On a field robot a camera mast folds down for transport. Its foot swings between two of these supports, which stand on a steel base plate 17.5 mm below the pivot axis. Taking the pivot as datum, each support holds a plain bush of 12 mm outside and 14 long. A locking plunger with an M12 × 1.5 thread, 18 long, sits 29 ahead and 2 below, on one side only. M5 screws come up through the plate at 39 and 14.5 ahead. The plate's flat top ends 50 ahead. With the mast locked upright, bumps put 30 N m about the pivot. It stands in rain and sun, and 50 are required a year.

Pivot and lock must keep their distance, or the mast rattles, so both bores go into one block. I mill it from 6061-T6, which can be anodised against the weather.

The block is 18 thick, as long as the plunger's thread, and also covers the 14 mm bush. The lock takes 30 / 0.029 = 1.0 kN; on a 12 × 18 bore that is 5 MPa. It is 64 long and 30 high, with 6.5 mm of metal above the bush. The upper corners are rounded at 8 mm for the hands that fold the mast.

The bush's seat is reamed. The second bore is the same nominal 12 mm and gets the M12 × 1.5 thread. The shape is symmetrical through its thickness, so one part serves left and right.

Two M5 threads, 10 deep, enter from below and pass beside the bores. The closest gap is 2.5 mm, at the lock.

The model, in FreeCAD:

```python
"""Mast cheek. Drawn round the pivot: x rearward, y up."""

import math
import FreeCAD as App
import Part
from FreeCAD import Vector

PITCH = {3: 0.5, 4: 0.7, 5: 0.8, 6: 1, 8: 1.25, 10: 1.5}  # ISO coarse threads
FOOT_H = 35
PIVOT_Y = -68
CHEEK_T = 18
CHEEK_Y = (-117, -53)
CHEEK_H = 30
CHEEK_SCREW_YS = (-107, -82.5)
LOCK_Y = -97


def tan(degrees):
    return math.tan(math.radians(degrees))


def facing(at, way):
    return App.Placement(at, App.Rotation(Vector(0, 0, 1), way))


def drilled(d, depth):
    """A blind hole down -z, with the drill's point."""
    end = Vector(0, 0, -depth)
    hole = Part.makeCylinder(d / 2, depth, end)
    point = Part.makeCone(d / 2, 0, d / 2 / tan(59), end, Vector(0, 0, -1))
    return hole.fuse(point)


def tapped(d, depth):
    """A blind tapped hole down -z, drilled three pitches deeper."""
    hole = Part.makeCylinder(d / 2, depth, Vector(0, 0, -depth))
    return hole.fuse(drilled(d - PITCH[d], depth + 3 * PITCH[d])).removeSplitter()


LOCK_DROP = 2
CHEEK_BORE = 12
CHEEK_THREAD_L = 10

cheek = Part.makeBox(
    CHEEK_Y[1] - CHEEK_Y[0], CHEEK_H, CHEEK_T,
    Vector(CHEEK_Y[0] - PIVOT_Y, -FOOT_H / 2, -CHEEK_T / 2),
)
top = CHEEK_H - FOOT_H / 2
corners = [e for e in cheek.Edges
           if abs(e.CenterOfMass.y - top) < 0.01 and abs(e.CenterOfMass.z) < 0.01]
cheek = cheek.makeFillet(8, corners)

holes = []
for x, y in ((0, 0), (LOCK_Y - PIVOT_Y, -LOCK_DROP)):
    # the bush's seat, H7, and M12 x 1.5 for the lock
    holes.append(Part.makeCylinder(CHEEK_BORE / 2, CHEEK_T + 2, Vector(x, y, -CHEEK_T / 2 - 1)))
for y in CHEEK_SCREW_YS:
    place = facing(Vector(y - PIVOT_Y, -FOOT_H / 2, 0), Vector(0, -1, 0))
    holes.append(tapped(5, CHEEK_THREAD_L).transformed(place.toMatrix()))

result = cheek.cut(holes)
Part.show(result)
```
